A sliding lid closes the dark sample compartment of a spectrophotometer. This deck carries and guides it. Datum: x from the lid's centreline, y from the instrument's front, z from the deck's seat.

- Seat: 268.6 mm wide, 3 mm deep, from the door's back (y = 22) to y = 435.3. M3 nuts lie below at x = ±122, y = 55, 160 and 265; 3.2 mm holes at y = 420, x = 0 and ±110.
- The lid slides 200 mm at z = 3. Its side skirts guide at x = ±131.1; its end skirts are notched from there in to x = ±128, 2.5 mm high. Shut, its rear skirt stands at y = 277 to 280; from y = 233 back, the lid's underside is relieved by 0.5 mm. Open, its rear skirt has left the deck and must find its way back.
- Four lid bosses, 6.6 mm across, pass through at x = ±95, y = 38 and 66 when shut. They carry runners under the deck, out to x = ±110.5.
- A sprung 2.5 mm ball at x = 105.5, y = 52 holds the lid shut.
- Stop the lid at both ends; keep light out under the skirts; let 100 mm cells through.
- 1,000 a year for eight years.

Guide, light trap, stops and detent all belong to one sliding joint, so I put them in one moulding of black PC-ABS, 3 mm thick and flush in its seat.

**Opening.** It is 200 mm wide, which leaves 10.5 mm of deck over each runner, so the lid cannot lift off. Its ends are the stops: y = 34.7 meets the front bosses when shut (38 - 3.3), and y = 269.3 meets the rear ones after 200 mm (266 + 3.3). Between the two front stops it runs out to the door, 176 mm wide.

**Rails.** Two ribs, 2 mm wide and 2 mm high, stand just inside the skirts with 0.3 mm of play. They guide the lid and block the straight path for light under its sides. Over the last 14 mm they taper to 0.6 mm, so the returning rear skirt finds them.

**Light at the rear.** Over a flat deck, the relief under the shut lid's rear skirt would leave a straight slit, 0.5 mm high, into the opening. A cross rib shuts it off, 2 mm wide and 4 mm high, at y = 274 to 276. That is 1 mm ahead of the rear skirt, and behind all that the open lid brings back: its front skirt stops at y = 225.3, its bosses at y = 269.3. The rib runs on over the rails, since the rear skirt's notches leave 0.5 mm open above them, and ends at x = ±130.5, clear of the side skirts. Light that climbs through the notches meets it 3.4 mm up at most.

**Fixing.** Six countersunk holes keep the screw heads out of the skirts' way. Three 3 mm pegs locate the rear.

**Detent.** The ball drops into a 1.8 mm hole.

The part in CadQuery (millimetres):

```python
"""Deck. Here z is measured from the bench: the deck's seat is at z = 328."""

import cadquery as cq

CLEAR = {2: 2.4, 3: 3.4, 4: 4.5}
WALL = 3
GAP = 0.3
MODULE_TOP = 331
TOP_EDGE = 6
LID_HALF = 134
LID_REAR = 280
LID_TRAVEL = 200
DECK_REAR = 435
RAIL_X, RAIL_NOSE = LID_HALF - 4.2, 15  # the deck's rails taper at the rear, where the lid's tail runs back on
LINER_FRONT = 22
LINER_TOP, DECK_UNDER = MODULE_TOP - TOP_EDGE, MODULE_TOP - WALL
DECK_SCREW_X, DECK_SCREW_Y = 122, (55, 160, 265)
DECK_SCREWS = [(s * DECK_SCREW_X, y) for s in (-1, 1) for y in DECK_SCREW_Y]
DECK_PEGS = [(x, 420) for x in (-110, 0, 110)]
RUNNER_X = 95
RUNNER_Y = 52
RUNNER_PITCH = 28
LID_DETENT = 10.5


def block(x0, x1, y0, y1, z0, z1):
    return cq.Workplane("XY", origin=(x0, y0, z0)).box(x1 - x0, y1 - y0, z1 - z0, centered=False)


shut, back = RUNNER_Y - RUNNER_PITCH / 2 - 3.3, RUNNER_Y + RUNNER_PITCH / 2 + 3.3 + LID_TRAVEL  # the lid's bosses stop here
deck = (
    block(-LID_HALF, LID_HALF, LINER_FRONT + GAP, DECK_REAR, DECK_UNDER, MODULE_TOP)
    .edges("|Z").fillet(1)
    .cut(block(-RUNNER_X - 5, RUNNER_X + 5, shut, back, DECK_UNDER, MODULE_TOP).edges("|Z").fillet(2))
    .cut(block(7 - RUNNER_X, RUNNER_X - 7, 0, shut, DECK_UNDER, MODULE_TOP))
)

top = cq.Plane(origin=(0, 0, MODULE_TOP), xDir=(1, 0, 0), normal=(0, 0, 1))
deck = deck.copyWorkplane(cq.Workplane(top)).pushPoints(DECK_SCREWS).cskHole(CLEAR[3], 2 * 3.36, 90)
deck = (
    deck.copyWorkplane(cq.Workplane(top))
    .pushPoints([(RUNNER_X + LID_DETENT, RUNNER_Y)])
    .hole(1.8, WALL)  # detent
)

for x in (-RAIL_X, RAIL_X):
    side = [(1, LINER_FRONT + 1), (1, DECK_REAR - RAIL_NOSE), (0.3, DECK_REAR - 1)]
    corners = [(x + u, y) for u, y in side] + [(x - u, y) for u, y in side[::-1]]
    deck = deck.union(cq.Workplane(top).polyline(corners).close().extrude(2, taper=2))

# a cross rib, 1 ahead of the shut lid's rear skirt, stops the light that passes under it
rib = cq.Workplane(top).moveTo(0, LID_REAR - WALL - 2).rect(2 * (RAIL_X + 0.7), 2).extrude(4, taper=2)
deck = deck.union(rib)

pegs = (
    cq.Workplane("XY", origin=(0, 0, LINER_TOP))
    .pushPoints(DECK_PEGS)
    .circle(3 / 2)
    .extrude(DECK_UNDER - LINER_TOP)
)

result = deck.union(pegs)
```
